Forks hang on a stacker's carriage by hooks to ISO 2328 class 2. Please design the bar that the hooks grip. One sits at the top of the carriage and one, upside down, at the bottom, which makes 400 a year.

The standard fixes the gripped lip: 13 mm high, 16 mm thick at its edge, with its rear face sloping at 20°. Below the lip a 20 mm steel carriage plate lies against the bar's back.

Forks are 120 mm wide, with hooks 60 mm wide, and are set by hand at 309, 248 or 186 mm either side of the centre. At each place a 12 mm latch pin in the fork's middle drops 7 mm below the bar's top edge and must hold the fork sideways. Rated load pulls each upper hook forward with 11 kN. The carriage stands on two uprights centred 199 mm from the middle. The truck's load wheels run 447 mm from the middle on both sides.

I make the bar from 20 mm S355, 100 mm high and 770 mm long. It ends 385 mm from the middle, so a fork in its outermost place, which reaches 369 mm, still lies against it over its whole width. To the load wheels 62 mm remain.

The outline and notches are laser-cut. The slope can't be, so it is milled along the rear edge: from 16 mm at the edge to the full 20 mm, 11 mm further down. At the lip's root, 11 kN acting about 7.5 mm away over a 60 mm hook gives some 20 MPa.

Between fork and upright the bar overhangs by 110 mm. Alone it would bend at about 180 MPa; with the carriage plate welded behind it, at roughly 52 MPa.

Six notches take the latch pin. They are 12.4 mm wide, for 0.4 mm of play, and 10 mm deep, so the pin never touches the bottom. They stay within the lip's 13 mm. The lower bar has them too, unused, so that one part serves both places.

The model, in FreeCAD:

```python
"""Fork bar."""

import math
import FreeCAD as App
import Part
from FreeCAD import Vector

SIDES = (-1, 1)
BAR_T = 20
BAR_HALF = 385
LIP_T, LIP_SLOPE = 16, 20
FORK_Y = 309
NOTCHES = (FORK_Y, 248, 186)  # the inner pair centres the forks in an EN 13698-1 pallet
LATCH_D = 12


def window(y, z, width, height, r):
    """A cutter through the bar along X, centred on (y, z), with rounded corners."""
    depth = BAR_T + 2
    box = Part.makeBox(depth, width, height, Vector(-depth / 2, y - width / 2, z - height / 2))
    return box.makeFillet(r, [e for e in box.Edges if e.BoundBox.XLength > depth / 2])


LIP_RUN = (BAR_T - LIP_T) / math.tan(math.radians(LIP_SLOPE))

bar = Part.makeBox(BAR_T, 2 * BAR_HALF, 100, Vector(-BAR_T / 2, -BAR_HALF, -100))
bar = bar.cut([window(s * y, 0, LATCH_D + 0.4, 20, 2) for s in SIDES for y in NOTCHES])  # latch notches

lip = Part.Face(Part.makePolygon([
    Vector(LIP_T - BAR_T / 2, -BAR_HALF, 0),
    Vector(BAR_T / 2, -BAR_HALF, 0),
    Vector(BAR_T / 2, -BAR_HALF, -LIP_RUN),
    Vector(LIP_T - BAR_T / 2, -BAR_HALF, 0),
]))
bar = bar.cut(lip.extrude(Vector(0, 2 * BAR_HALF, 0)))

result = bar
Part.show(result)
```
